- Output shaft of a micro servo; heights from the underside of its wheel.
- Driven by ten teeth, module 0.3, 20 degrees, shift +0.5, at 6.3 centres, from -0.2 to 2.3; ratio 3.2.
- Bearings: 5 x 8 x 2 from 2.65, pressed on from above; 3 x 6 x 2 from -6.4, slip fit. Inner rings are 0.4 thick.
- Horn: 25-tooth, 5 mm servo spline, from the case's boss at 5.2 to 8.6; M2.5 screw.
- A sprung coupling below grips flats 1.0 apart on a 1.6 shaft; the sensor's shaft ends at -8.6.
- Travel 50 degrees each way. At 90 it must stop on rail ends 0.7 from the axis plane, 3.4 to 5.37 out, tops at -0.2, over a deck at -2.4.
- 0.36 N m at stall, 29 N sideways at 7.6.
- Hobs from module 0.3. 20,000 a year.

The spline is too fine for the hobs, and a stop and a flatted end are awkward to cut on so small a shaft, so the piece is metal injection moulded in 16MnCr5. The loaded teeth need more accuracy: the wheel is moulded as a disc and hobbed to 32 teeth. After case-hardening, journals and shoulders are ground with the part held by those teeth.

The last mesh carries 0.36 / 0.0048 = 75 N on a face of 2.3. Its teeth are thinned by only 0.012, since this play reaches the horn undivided.

The spline is 4.9 across, so the upper bearing passes over it to a 5.005 journal. Shoulders of 5.7 and 3.4 touch only the inner rings. The stop peg, 1.2 x 1.4 and 1.8 long, sits at radius 3.6, inside the tooth roots, where the hob clears it. The tang is 2.1 long and ends 0.1 short of the sensor's shaft.

CAD program (FreeCAD, mm):

```python
"""Output gear. Spline, journals, last wheel, stop peg and tang in one; origin on the wheel's underside.
Constants ending in _Z are heights from the servo's underside, 22.3 below that origin.
Drawn finished, with stock and cored at 0. As moulded it has stock on journals, shoulders and the spline's end, a plain disc for the hob, and a hole as deep as cored in place of the thread."""

import math
import FreeCAD as App
import Part
from FreeCAD import Vector


class Stage:
    def __init__(self, module, pinion, wheel, face, shift, dedendum, backlash):
        self.module, self.pinion, self.wheel, self.face = module, pinion, wheel, face
        self.shift, self.dedendum, self.backlash = shift, dedendum, backlash


class Bearing:
    def __init__(self, bore, outside, width, ring):
        self.bore, self.outside, self.width, self.ring = bore, outside, width, ring


LEAD_IN, SMALL_LEAD_IN, EDGE_BREAK = 0.3, 0.2, 0.1
DECK_Z = 19.9
STAGES = [Stage(0.2, 9, 35, 0.6, 0.45, 1.4, 0.055), Stage(0.2, 10, 44, 0.7, 0.45, 1.4, 0.055),
          Stage(0.3, 9, 27, 1.1, 0.5, 1.25, 0.016), Stage(0.3, 10, 32, 2.3, 0.5, 1.25, 0.012)]
PRESSURE_ANGLE = 20
ROOT_FILLET = 0.4
WHEEL_GAP = 0.2
SECOND_GEAR_Z = DECK_Z + WHEEL_GAP
THIRD_GEAR_Z = SECOND_GEAR_Z + STAGES[1].face + WHEEL_GAP
OUTPUT_WHEEL_Z = THIRD_GEAR_Z + STAGES[2].face + WHEEL_GAP
UPPER_BEARING, LOWER_BEARING = Bearing(5, 8, 2, 0.4), Bearing(3, 6, 2, 0.4)
UPPER_BEARING_Z, LOWER_BEARING_Z = 24.95, 15.9
BEARING_PRESS, BEARING_SLIP = 0.01, 0.01
UPPER_JOURNAL_D = UPPER_BEARING.bore + BEARING_PRESS / 2
LOWER_JOURNAL_D = LOWER_BEARING.bore - BEARING_SLIP
SPLINE_D, SPLINE_ROOT_D, SPLINE_TEETH, SPLINE_LAND = 4.9, 4.35, 25, 0.13  # 25T servo spline of 5; the upper bearing passes over it
SPLINE_TOP_Z, SPLINE_CHAMFER = 30.9, 0.35
HORN_THREAD_D, HORN_TAP_DRILL, HORN_MOUTH_D = 2.5, 2.05, 2.8  # M2.5 horn screw
HORN_THREAD_L, HORN_DRILL_DEPTH = 4.5, 6
HUB_D, SHOULDER_D = 3.4, 5.7
PEG_L, PEG_W, PEG_H, PEG_R = 1.2, 1.4, 1.8, 3.6  # its flat sides meet the ends of the rails
TANG_L = 2.1  # under the lower journal, with the flats of the potentiometer's shaft
POT_SHAFT_D = 1.6
POT_FLATS = 1
ORIGIN, AXIS = Vector(0, 0, 0), Vector(0, 0, 1)


def polar(radius, angle, z=0):
    return Vector(radius * math.cos(math.radians(angle)), radius * math.sin(math.radians(angle)), z)


def gear_outline(module, teeth, shift, tip_d, dedendum, thinning):
    """Involute spur gear with filleted roots, one tooth on +x. Flanks are radial below the base circle."""
    pressure, step = math.radians(PRESSURE_ANGLE), 360 / teeth
    pitch, tip = module * teeth / 2, tip_d / 2
    base, root = pitch * math.cos(pressure), pitch - module * (dedendum - shift)
    foot = root + module * ROOT_FILLET
    start = base + 0.005
    thickness = module * (math.pi / 2 + 2 * shift * math.tan(pressure)) - thinning

    def involute(r):
        angle = math.acos(base / r)
        return math.tan(angle) - angle

    def half(r):
        return math.degrees(thickness / (2 * pitch) + involute(pitch) - involute(r))

    fillet = (foot ** 2 - root ** 2) / (2 * root)
    root_start = half(start) + math.degrees(math.atan(fillet / foot))
    sides = []
    for side in (-1, 1):
        flank = Part.BSplineCurve()
        flank.interpolate([polar(r, side * half(r)) for r in (start + (tip - start) * (k / 6) ** 2 for k in range(7))])
        flank_foot = polar(foot, side * half(start))
        centre = polar(root + fillet, side * root_start)
        fillet_end = polar(root, side * root_start)
        middle = centre + (flank_foot + fillet_end - centre * 2).normalize() * fillet
        sides.append([Part.Arc(fillet_end, middle, flank_foot),
                      Part.LineSegment(flank_foot, polar(start, side * half(start))), flank])
    tip_arc = Part.Arc(polar(tip, -half(tip)), polar(tip, 0), polar(tip, half(tip)))
    root_arc = Part.Arc(*[polar(root, angle) for angle in (root_start, step / 2, step - root_start)])
    tooth = sides[0] + [tip_arc] + sides[1][::-1] + [root_arc]
    edges = [curve.toShape().rotated(ORIGIN, AXIS, k * step) for k in range(teeth) for curve in tooth]
    return Part.Face(Part.Wire(edges))


def wheel_tip_d(stage):
    return stage.module * (stage.wheel + 2 * (1 - stage.shift))


def wheel_outline(stage):
    return gear_outline(stage.module, stage.wheel, -stage.shift, wheel_tip_d(stage), stage.dedendum, stage.backlash)


def spline_outline(z):
    """Straight-sided serrations with a land at tip and root."""
    step, tip, root = 360 / SPLINE_TEETH, SPLINE_D / 2, SPLINE_ROOT_D / 2
    land = math.degrees(SPLINE_LAND / SPLINE_D)
    tooth = [(root, land - step / 2), (tip, -land), (tip, land), (root, step / 2 - land)]
    points = [polar(r, k * step + a, z) for k in range(SPLINE_TEETH) for r, a in tooth]
    return Part.Face(Part.makePolygon(points + points[:1]))


def turned(*profile):
    """Solid of revolution from (radius, height) points."""
    points = [Vector(r, 0, z) for r, z in profile]
    return Part.Face(Part.makePolygon(points + points[:1])).revolve(ORIGIN, AXIS, 360)


def bevel_ring(radius, z, size, end):
    """Cutter for a 45 degree bevel; end is 1 on a top edge and -1 on a bottom edge."""
    return turned((radius - 2 * size, z + end * size), (radius + size, z - end * 2 * size),
                  (radius + size, z + end * size))


stock = 0
cored = 0

low, wheel_top = LOWER_BEARING_Z - OUTPUT_WHEEL_Z, STAGES[3].face
seat, top = UPPER_BEARING_Z - OUTPUT_WHEEL_Z, SPLINE_TOP_Z - OUTPUT_WHEEL_Z
foot, neck = low + LOWER_BEARING.width - stock, seat + UPPER_BEARING.width + SMALL_LEAD_IN
upper, lower = UPPER_JOURNAL_D / 2 + stock, LOWER_JOURNAL_D / 2 + stock
end = top + stock

spline = spline_outline(neck).extrude(Vector(0, 0, end - neck))
shaft = turned((0, low), (lower - LEAD_IN - stock, low), (lower, low + LEAD_IN + stock), (lower, foot), (HUB_D / 2, foot), (HUB_D / 2, wheel_top),
               (SHOULDER_D / 2, wheel_top), (SHOULDER_D / 2, seat + stock), (upper, seat + stock), (upper, neck), (0, neck))
if cored:
    wheel = Part.makeCylinder(wheel_tip_d(STAGES[3]) / 2, wheel_top)
else:
    wheel = wheel_outline(STAGES[3]).extrude(Vector(0, 0, wheel_top))

# lead-ins for the horn and on the teeth
spline = spline.cut(bevel_ring(SPLINE_D / 2, end, SPLINE_CHAMFER + stock, 1))
tooth_bevel = bevel_ring(wheel_tip_d(STAGES[3]) / 2, 0, EDGE_BREAK, -1)
wheel = wheel.cut(tooth_bevel.rotated(ORIGIN, AXIS, 180 / STAGES[3].wheel))  # seam between two teeth

peg = Part.makeBox(PEG_L, PEG_W, PEG_H, Vector(PEG_R - PEG_L / 2, -PEG_W / 2, -PEG_H))
peg = peg.makeFillet(EDGE_BREAK, [e for e in peg.Edges if e.BoundBox.ZLength > PEG_H / 2])

tang_end, flat = low - TANG_L, POT_FLATS / 2
flat_x = math.sqrt((POT_SHAFT_D / 2) ** 2 - flat ** 2)
corners = [Vector(x, y, tang_end) for x, y in ((-flat_x, -flat), (flat_x, -flat), (flat_x, flat), (-flat_x, flat))]
tang_outline = Part.Wire([
    Part.LineSegment(corners[0], corners[1]).toShape(),
    Part.Arc(corners[1], Vector(POT_SHAFT_D / 2, 0, tang_end), corners[2]).toShape(),
    Part.LineSegment(corners[2], corners[3]).toShape(),
    Part.Arc(corners[3], Vector(-POT_SHAFT_D / 2, 0, tang_end), corners[0]).toShape(),
])
tang = Part.Face(tang_outline).extrude(Vector(0, 0, TANG_L))
tang = tang.makeChamfer(SMALL_LEAD_IN, [e for e in tang.Edges if e.BoundBox.ZMax < tang_end + TANG_L / 4])

gear = shaft.fuse(wheel).fuse(spline).fuse(peg).fuse(tang).removeSplitter()

if cored:
    gear = gear.cut(Part.makeCylinder(HORN_TAP_DRILL / 2 - 0.1, cored, Vector(0, 0, end - cored)))
else:
    gear = gear.cut(Part.makeCylinder(HORN_TAP_DRILL / 2, HORN_DRILL_DEPTH, Vector(0, 0, end - HORN_DRILL_DEPTH)))
    gear = gear.cut(Part.makeCylinder(HORN_THREAD_D / 2, HORN_THREAD_L, Vector(0, 0, end - HORN_THREAD_L)))
    gear = gear.cut(Part.makeCone(0, HORN_MOUTH_D / 2, HORN_MOUTH_D / 2, Vector(0, 0, end - HORN_MOUTH_D / 2)))

result = gear
Part.show(result)
```
